Two identical rings ride on a shoulder screw in the tip of an actuator's ball screw, with a polyurethane buffer between them. The shoulder is 8 mm across and 12 mm long, between end faces 13 mm across. The buffer is 5 mm long and 18.5 mm across, with an 8.2 mm bore.

The rings keep the tip central in the push rod, a stainless tube of 21 mm bore. It slides past at 21 mm/s while the tip turns at 252 rpm.

They are also the end stop. At full stroke a bronze nut lands on one ring with a face from 16.6 to 21 mm across. Coming home, a steel face from 14 to 20 mm lands on the other. The overload clutch limits this force to an estimated 4,100 N. The rings must stay free to turn and slide on the shoulder.

Greased, -20 to +55 °C. With two per actuator we need 8,000 a year.

Each ring is a bearing and a stop at once. Brass slides on the stainless rod without seizing and is hard enough for the blows. It also turns quickly from bar, which suits 8,000 plain rings a year.

The outside is 20.6 mm. That leaves 0.2 mm a side in the rod, and the ring still reaches well over the nut's face. They touch between 16.6 and 20 mm, on 98 mm², so the pressure is 4,100 / 98 = 42 MPa.

The shoulder leaves (12 - 5) / 2 = 3.5 mm for each ring's thickness. The nut presses about 2.2 mm further out than the buffer supports, which bends the ring with 4,100 / 2π x 2.2 / 12.8 mm³ = 112 MPa, averaged over its section. Brass bar stands that.

The 8.1 mm bore runs loose on the shoulder. The outer edges are chamfered 0.3 mm so that they don't scrape the rod's bore.

The part in CadQuery (millimetres):

```python
"""Tip guide."""

import cadquery as cq

LEAD_IN = 0.3
TIP_D, TIP_PLAY, TIP_GUIDE_D, TIP_GUIDE_L = 8, 0.1, 20.6, 3.5


result = (
    cq.Workplane("XY")
    .circle(TIP_GUIDE_D / 2)
    .extrude(TIP_GUIDE_L)
    .faces("<Z or >Z")
    .edges()
    .chamfer(LEAD_IN)
    .faces(">Z")
    .workplane(origin=(0, 0, TIP_GUIDE_L))
    .hole(TIP_D + TIP_PLAY)
)
```
